Design the front end of a plug-in fan: air duct, panel stop, pull grip and one-hand release. Datum: your rear face, x = 0, on the air's axis; sizes in mm.

- Fan stack: 40 square. Four M3 screws on a 32 square reach 5.3 in. Two 1.55 holes at y ±18, z -12.6 locate you, through 0.7 of sheet and 2 deep.
- Spring fingers lie along all four sides for 9.1.
- Bay: 40.8 square; panel face 21 ahead. Mid-height windows in both side walls, 8 high, start 16.5 ahead. Enter them by 3.5 at most.
- At y -16, z -16 an M3 screw works a 2 thick pawl, its front face 18.5 ahead. It needs 3 inward and 6.5 upward, and swings out sideways. A spring, 5.2 across and 5 long, sits behind it.

Pull 50 N; squeeze 15 N at most. In front of the panel: 44 x 44 x 40. Air to 60 °C, UL 94 V-0. 100,000 a year.

Duct, flange, loop and two spring levers can be one injection moulding, which saves separate latches. PC-ABS V0 bends far enough and meets the flame class.

The levers root at the front of the loop, so their free ends, with the catches, move most. Each catch stands 2.9 mm into its window, 0.3 behind the edge. The lever thins to about 1.9 mm beside its grip pockets so that the bend spreads, and lands on its slot's floor after 5.6 degrees. I estimate 5 to 10 N, to be tested.

The inside widens toward the fan, so one core draws out that way; side slides form levers and pawl window. Corner columns take heat-set M3 inserts, each down to a shoulder. The column at the pawl is open right through, so that the screw's tip can be staked from behind.

Two 1.4 mm pegs, 2.2 long, pass the sheets and enter the fan by 1.5. At 50 N the loop's 2.4 mm nose sees 27 MPa as a simply supported beam.

The part in FreeCAD (millimetres):

```python
"""Handle."""

import FreeCAD as App
import Part
from FreeCAD import Vector
from math import cos, radians, sin, tan

DRAFT = 0.6  # degrees, on moulded walls
SLOPE = tan(radians(DRAFT))
HOLES = 32
PEGS = [(-18, -12.6), (18, -12.6)]
PEG_D = 1.4
PEG_LEN = 1.5
GUARD_T = 0.6
EMI_T = 0.1
DUCT, DUCT_R, DUCT_LEN, DUCT_IN = 39.5, 3, 21, 35.2
FLANGE_W, FLANGE_H, FLANGE_T, FLANGE_R, EDGE_R = 41.5, 42, 2.5, 1, 0.6
FRONT, NOSE, LOOP_WALL = -DUCT_LEN - FLANGE_T, -53.5, 3
COLUMN, COLUMN_R, COLUMN_HOLE = 12, 1.5, 3.6  # cored corner columns
INSERT_D, INSERT_LEN, LEAD_IN = 4, 5.7, 0.25  # each insert is set down to a shoulder
LOOP_OUT = [(FRONT + 0.5, 20.6), (-28.5, 14.9, 9), (NOSE, 14, 11)]  # seen from above
LOOP_IN = [(0, 19), (-22.5, 19), (-28, 11.8, 9), (NOSE + LOOP_WALL, 11, 8)]
LOOP_SIDE = [(FRONT + 0.5, 20.6), (-28.5, 9.2, 18), (NOSE - 1, 5)]  # seen from the side
REST_X, REST_SIZE, REST_DEEP = -37, (12.5, 6.6), 0.5  # oval thumb rest round each lever
NOTCHES, NOTCH_X, NOTCH_H, NOTCH_DEEP = 6, -36, 10.8, 1.2
GROOVES, GROOVE_W, GROOVE_DEEP, NOSE_GRID = [(-43, 5.4), (-33, 8)], 1, 0.6, (5, 3)  # grip inside the loop
RELIEF_Y, RELIEF_LEN, RELIEF_DEEP = (9.5, 13.5), 10.6, 1  # wedges under the upper and lower fingers
LEVER_W, SLOT_W, SLOT_END, ROOT_X, LEVER_END = 5.6, 7.4, -11, -49.8, -12
CATCH_X, CATCH_Y = -16.2, 23.3
CATCH_POCKET, STEP_POCKET, ROOT_POCKET = (-14.2, 20.3), (-22.4, 19.3), (-51.7, 10.5)
STOP_X, STOP_Y, ROOT_Y, ROOT_R = -30.5, 13.2, 14.5, 0.6  # the floor of each slot, on which the squeezed lever lands
LEVER_IN = [(ROOT_X + ROOT_R + 0.1, 9), (ROOT_X + ROOT_R + 0.1, STOP_Y), (ROOT_X, STOP_Y + 0.01, ROOT_R), (ROOT_X, ROOT_Y, ROOT_R),
            (STOP_X + 0.5, 14.7), (-27, 16.6), (LEVER_END, 17.3)]
LEVER_OUT = [(LEVER_END, 19.7), (-14.5, 22.1, 4), (CATCH_X, CATCH_Y), (CATCH_X, DUCT / 2),
             (-21, DUCT / 2), (-21.3, 20.3), (-22.8, 20.3), (-23.2, DUCT / 2),
             (-28.2, 18.9, 1), (-29.6, 21.6, 0.8), (-39.5, 16.3, 12), (-52.8, 17.2, 3), (-53, 6)]
POCKETS, POCKET_X, POCKET_PITCH, POCKET, POCKET_R, POCKET_FLOOR = 7, -38.8, 2.65, (1.6, 2.4), 0.4, (16.7, 16)
PAWL_X = -18.5
PAWL_HEEL = 3
PAWL_PLAY = 0.15
WINDOW_LEN, WINDOW_Z, WINDOW_END = 3.6, -9.2, -11.5
BUTTRESS, BUTTRESS_END = 10.2, -13  # backs the window's floor against the driver's torque; it runs on to the front, so that the core draws
SPRING_ROOM = 5.6  # the window is opened to the side over the spring's whole width
HEAD_ROOM = 6.3
LOCK_HOLE = 3.2
AXIS = FLANGE_H / 2
HANDLE_X = -GUARD_T - EMI_T
CORNERS = [(y * HOLES / 2, z * HOLES / 2) for y in (-1, 1) for z in (-1, 1)]
LOCK = CORNERS[0]

XY = App.Rotation()
XZ = App.Rotation(Vector(1, 0, 0), 90)  # its normal points to -y
YZ = App.Rotation(Vector(1, 1, 1), 120)  # its normal points to +x


def outline(corners, grow=0):
    """A wire through corners (x, y), or (x, y, radius) where they are rounded."""
    points = [c[:2] for c in corners]
    anticlockwise = sum(a[0] * b[1] - a[1] * b[0] for a, b in zip(points, points[1:] + points[:1])) > 0
    corners = corners if anticlockwise else corners[::-1]
    bends = []
    for before, corner, after in zip(corners[-1:] + corners[:-1], corners, corners[1:] + corners[:1]):
        x, y, *radius = corner
        point = Vector(x, y, 0)
        a = (point - Vector(before[0], before[1], 0)).normalize()
        b = (Vector(after[0], after[1], 0) - point).normalize()
        point = point + Vector(a.y + b.y, -a.x - b.x, 0) * (grow / (1 + a.dot(b)))
        if radius:
            convex = a.x * b.y - a.y * b.x > 0
            r = radius[0] + (grow if convex else -grow)
            half = a.getAngle(b) / 2
            middle = point + (b - a).normalize() * (r / cos(half) - r)
            bends.append([point - a * (r * tan(half)), middle, point + b * (r * tan(half))])
        else:
            bends.append([point])
    edges = []
    for bend, following in zip(bends, bends[1:] + bends[:1]):
        if len(bend) > 1:
            edges.append(Part.Arc(*bend).toShape())
        edges.append(Part.LineSegment(bend[-1], following[0]).toShape())
    return Part.Wire(edges)


def mirrored(half):
    return half + [(x, -y, *radius) for x, y, *radius in reversed(half)]


def turned(corner, degrees):
    x, y, *radius = corner
    c, s = cos(radians(degrees)), sin(radians(degrees))
    return (x * c - y * s, x * s + y * c, *radius)


def rounded(width, height, radius):
    """A centred rectangle with rounded corners."""
    return mirrored([(-width / 2, height / 2, radius), (width / 2, height / 2, radius)])


def spread(count, pitch):
    """Evenly spaced positions, centred on 0."""
    return [(i - (count - 1) / 2) * pitch for i in range(count)]


def prism(wire, plane=XY, reach=30):
    """The outline, drawn out to both sides of the plane."""
    solid = Part.Face(wire).extrude(Vector(0, 0, 2 * reach))
    solid.Placement = App.Placement(plane.multVec(Vector(0, 0, -reach)), plane)
    return solid


def drafted(corners, length, slope=SLOPE, plane=YZ, origin=(0, 0, 0)):
    """The outline, drawn out along the plane's normal; a positive slope narrows it toward its far end."""
    end = outline(corners, -abs(length) * slope).translated(Vector(0, 0, length))
    solid = Part.makeLoft([outline(corners), end], True)
    solid.Placement = App.Placement(Vector(*origin), plane)
    return solid


def loop_body():
    body = prism(outline(mirrored(LOOP_OUT))).common(prism(outline(mirrored(LOOP_SIDE)), XZ))
    edges = [e for e in body.Edges if e.BoundBox.XMax < NOSE + 0.1 and e.BoundBox.YLength > 1]
    return body.makeFillet(EDGE_R, edges)  # runs from the nose along both legs


def air_way(grow=0):
    """The inside of duct and loop; it widens toward the fan."""
    corner = [(DUCT_IN / 2, COLUMN, EDGE_R), (COLUMN, COLUMN, COLUMN_R), (COLUMN, DUCT_IN / 2, EDGE_R)]
    section = [turned(point, angle) for angle in range(0, 360, 90) for point in corner]
    middle = -BUTTRESS - AXIS / 2
    buttress = drafted(
        rounded(AXIS, AXIS, EDGE_R), NOSE - BUTTRESS_END, -SLOPE, origin=(BUTTRESS_END, middle, middle)
    )
    return drafted(section, NOSE).common(prism(outline(mirrored(LOOP_IN), grow))).cut(buttress)


def lever():
    root, tip = LEVER_W / 2 + ROOT_Y * SLOPE, CATCH_Y + 1
    sides = prism(outline(mirrored([(0, root), (tip, root - tip * SLOPE)])), YZ, -2 * NOSE)
    # grip pockets, shallow where the lever bends
    floor = prism(outline(mirrored(list(zip((ROOT_X, POCKET_X, 0), (*POCKET_FLOOR, POCKET_FLOOR[1]))))))
    pockets = Part.makeCompound([
        drafted(rounded(*POCKET, POCKET_R), -10, -SLOPE, XZ, (POCKET_X + x, ROOT_Y, 0))
        for x in spread(POCKETS, POCKET_PITCH)
    ]).cut(floor)
    catch_pockets = Part.makeCompound([
        Part.makeBox(POCKET[0], 4, POCKET[1], Vector(x - POCKET[0] / 2, y, -POCKET[1] / 2))
        for x, y in (CATCH_POCKET, STEP_POCKET)
    ])
    return prism(outline(LEVER_IN + LEVER_OUT)).common(sides).cut(pockets).cut(catch_pockets)


def root_pockets():
    """They core out the levers' roots from the front."""
    x, y = ROOT_POCKET
    return Part.makeCompound([
        drafted(rounded(POCKET[1], POCKET[1], POCKET_R), NOSE - x, -SLOPE, origin=(x, side, 0))
        for side in (-y, y)
    ])


def lever_slots():
    slot = mirrored([(ROOT_X, SLOT_W / 2 - 0.3), (SLOT_END, SLOT_W / 2 + 0.1, 2)])
    half = drafted(slot, CATCH_Y, -SLOPE, XZ)
    return half.fuse(half.rotated(Vector(0, 0, 0), Vector(1, 0, 0), 180))


def lever_stops():
    return lever_slots().common(
        prism(outline(mirrored([(ROOT_X - 1, STOP_Y), (STOP_X, STOP_Y - (STOP_X - ROOT_X) * SLOPE)])))
    )


def pawl_window():
    """Its floor stops the pawl both ways; spring and screw's tip lie in the open corner behind it."""
    back, roof = PAWL_X + WINDOW_LEN, LOCK[1] + SPRING_ROOM / 2
    y = -(HOLES / 2 - PAWL_HEEL - PAWL_PLAY)
    points = [(PAWL_X, -AXIS), (WINDOW_END, -AXIS), (WINDOW_END, roof), (back, roof), (back, WINDOW_Z), (PAWL_X, WINDOW_Z)]
    wire = Part.makePolygon([Vector(x, y, z) for x, z in points + points[:1]])
    return Part.Face(wire).extrude(Vector(0, -8, 0))


def column_core(length):
    seat, hole = INSERT_D / 2 + 0.01, COLUMN_HOLE / 2
    points = [(0, 0), (0, seat + LEAD_IN), (-2 * LEAD_IN, seat), (-INSERT_LEN, seat - INSERT_LEN * SLOPE), (-INSERT_LEN, hole),
              (-length, hole - (length - INSERT_LEN) * SLOPE), (-length, 0)]
    wire = Part.makePolygon([Vector(x, y, 0) for x, y in points + points[:1]])
    return Part.Face(wire).revolve(Vector(0, 0, 0), Vector(1, 0, 0), 360)


def pegs(length):
    """They point along +x from x = 0."""
    along, shank = Vector(1, 0, 0), length - LEAD_IN
    return Part.makeCompound([
        Part.makeCylinder(PEG_D / 2, shank, Vector(0, y, z), along).fuse(
            Part.makeCone(PEG_D / 2, PEG_D / 2 - LEAD_IN, LEAD_IN, Vector(shank, y, z), along)
        )
        for y, z in PEGS
    ])


oval = Part.Ellipse(Vector(REST_X + REST_SIZE[0], 30, 0), Vector(REST_X, 30, REST_SIZE[1]), Vector(REST_X, 30, 0))
rest = Part.Face(Part.Wire([oval.toShape()])).extrude(Vector(0, -60, 0))
notches = Part.makeCompound([
    Part.makeBox(POCKET[0], 60, NOTCH_H, Vector(NOTCH_X + x - POCKET[0] / 2, -30, -NOTCH_H / 2))
    for x in spread(NOTCHES, POCKET_PITCH)
])

part = Part.makeBox(FLANGE_T, FLANGE_W, FLANGE_H, Vector(FRONT, -FLANGE_W / 2, -FLANGE_H / 2))
part = part.makeFillet(FLANGE_R, [e for e in part.Edges if e.BoundBox.XLength > 1])
part = part.makeFillet(EDGE_R / 2, [e for e in part.Edges if e.BoundBox.XMax < FRONT + 0.1])
part = part.fuse(loop_body())
for shape, deep in (rest, REST_DEEP), (notches, NOTCH_DEEP):
    part = part.cut(shape.cut(prism(outline(mirrored(LOOP_OUT), -deep))))
part = part.fuse(drafted(rounded(DUCT, DUCT, DUCT_R), DUCT_LEN, origin=(-DUCT_LEN, 0, 0)))
part = part.cut(air_way())

grooved = air_way(GROOVE_DEEP)
for x, z in GROOVES:
    groove = prism(outline(mirrored([(x, GROOVE_W / 2), (0, GROOVE_W / 2 - x * SLOPE)])), XZ)
    for side in (z, -z):
        part = part.cut(grooved.common(groove.translated(Vector(0, 0, side))))
part = part.cut(Part.makeCompound([
    Part.makeBox(2 * GROOVE_DEEP, POCKET[0], POCKET[0],
                 Vector(NOSE + LOOP_WALL - GROOVE_DEEP, y - POCKET[0] / 2, z - POCKET[0] / 2))
    for y in spread(NOSE_GRID[0], POCKET_PITCH)
    for z in spread(NOSE_GRID[1], POCKET_PITCH)
]))

wedge = [(RELIEF_Y[0], DUCT / 2), (RELIEF_Y[1], DUCT / 2 - RELIEF_DEEP), (RELIEF_Y[1], DUCT / 2)]
part = part.cut(Part.makeCompound([
    drafted([(side * y, end * z) for y, z in wedge], RELIEF_LEN, -SLOPE, origin=(-RELIEF_LEN, 0, 0))
    for side in (-1, 1)
    for end in (-1, 1)
]))

part = part.cut(lever_slots())
part = part.fuse(lever_stops().cut(air_way()))
far = lever()
part = part.fuse(far).fuse(far.mirror(Vector(0, 0, 0), Vector(0, 1, 0)))
part = part.cut(root_pockets())
for corner in CORNERS:  # seats of the inserts; the staking punch reaches the locking screw through its column
    part = part.cut(column_core(-WINDOW_END if corner == LOCK else -FRONT - 0.3).translated(Vector(0, *corner)))
part = part.fuse(pegs(PEG_LEN - HANDLE_X))
for x, d, deep in (PAWL_X, LOCK_HOLE, DUCT_LEN + PAWL_X), (-DUCT_LEN, HEAD_ROOM, 10):  # the locking screw's hole and seat
    part = part.cut(
        Part.makeCone(d / 2, d / 2 + deep * tan(radians(1)), deep, Vector(x, *LOCK), Vector(-1, 0, 0))
    )
part = part.cut(pawl_window())

result = part.removeSplitter()
Part.show(result)
```
